The welded steel base of a motion platform has a sheet deck that needs support along three of its edges. This part bridges two frame rails under one such edge.

- The rails are box tube, 80 mm high, with upright inner faces and outer corners rounded to 6 mm. Their tops are level with the deck's underside.
- Measured along the deck's edge, these faces are 424.3 mm apart. Towards the middle of the base the gap widens, each face standing 30° off square to the edge.
- The part lies inward of the deck's edge, with its top against the deck.
- The frame is welded together, then painted as one piece.
- It carries its share of the 8 kg deck. The machine's main loads go through other members.
- 150 are needed a year.

The load is small, so the tie mainly has to fit between the rails and keep the deck's edge straight. I take S235 box tube, 40 mm wide, 60 mm high and 3 mm thick. It welds readily to the rails and needs only sawing and one drilled hole. At 60 mm high it stays 20 mm above the rails' lower edge.

Both ends are mitred at 30° to lie flat on the rails. Only the top wall misses the flat: it faces the rail's rounded corner, and the gap there grows from 0.8 mm at the wall's underside to 6 mm at its top. The weld fills this gap, and is ground flush so that the deck lies flat. With one side on the deck's edge, the short side is 424.3 mm long. The centre line lies 20 mm further in, where the gap is 2 × 20 × tan 30° = 23.1 mm wider, so the tube measures 447.4 mm there.

Welding both ends shut would trap hot gas. A 4 mm hole in the middle of the underside lets it out, and paint and dirt don't collect in it there.

The model, in build123d:

```python
"""Base tie. The origin is the tube's middle: the deck's underside lies at z = 30 and its edge at y = -20, and +y points to the middle of the base."""

import math
from build123d import *

MITRE = 30
BASE_R, BASE_END = 560, 280  # the base frame is a hexagon: from its middle to one of its short sides, and that side's length
BASE_TUBE = (80, 80, 3)  # width, height, wall
TIE_TUBE = (40, 60, 3)  # under the deck's long edges
VENT_D = 4  # lets the welding gas out of a closed tube
DECK_R = 275
BASE_SIDE_R = BASE_R * math.sin(math.radians(MITRE)) + BASE_END / 2 * math.cos(math.radians(MITRE))
HIGH = (Align.CENTER, Align.CENTER, Align.MAX)


def drill(d, depth, lead_in=0.0):
    """A hole down from each of the current locations."""
    Cylinder(d / 2, depth, align=HIGH, mode=Mode.SUBTRACT)
    if lead_in:
        Cone(d / 2, d / 2 + lead_in, lead_in, align=HIGH, mode=Mode.SUBTRACT)


def below(z=0.0):
    """A face that looks down; it keeps x, and y runs the other way."""
    return Pos(0, 0, z) * Rot(180, 0, 0)


def spun(turn, x, y):
    point = Vector(x, y).rotate(Axis.Z, turn)
    return point.X, point.Y


SLANT = math.tan(math.radians(MITRE))
TIE_R = DECK_R - TIE_TUBE[0] / 2
TIE_L = 2 * ((BASE_SIDE_R - BASE_TUBE[0]) / math.cos(math.radians(MITRE)) - TIE_R * SLANT)


def box_tube(tube, length, mitre):
    """Box tube along x, length long on its centre line; a positive mitre makes the +y side the longer."""
    width, height, wall = tube
    with BuildPart() as stock:
        with BuildSketch(Plane.YZ):
            RectangleRounded(width, height, 2 * wall)
            RectangleRounded(width - 2 * wall, height - 2 * wall, wall, mode=Mode.SUBTRACT)
        extrude(amount=length / 2 + width, both=True)
        for way in (1, -1):
            split(bisect_by=Plane((way * length / 2, 0, 0), z_dir=spun(-way * mitre, way, 0)), keep=Keep.BOTTOM)
    return stock.part


with BuildPart() as tie:
    add(box_tube(TIE_TUBE, TIE_L, MITRE))
    with Locations(below(-TIE_TUBE[1] / 2)):
        drill(VENT_D, 2 * TIE_TUBE[2])

result = tie.part
```
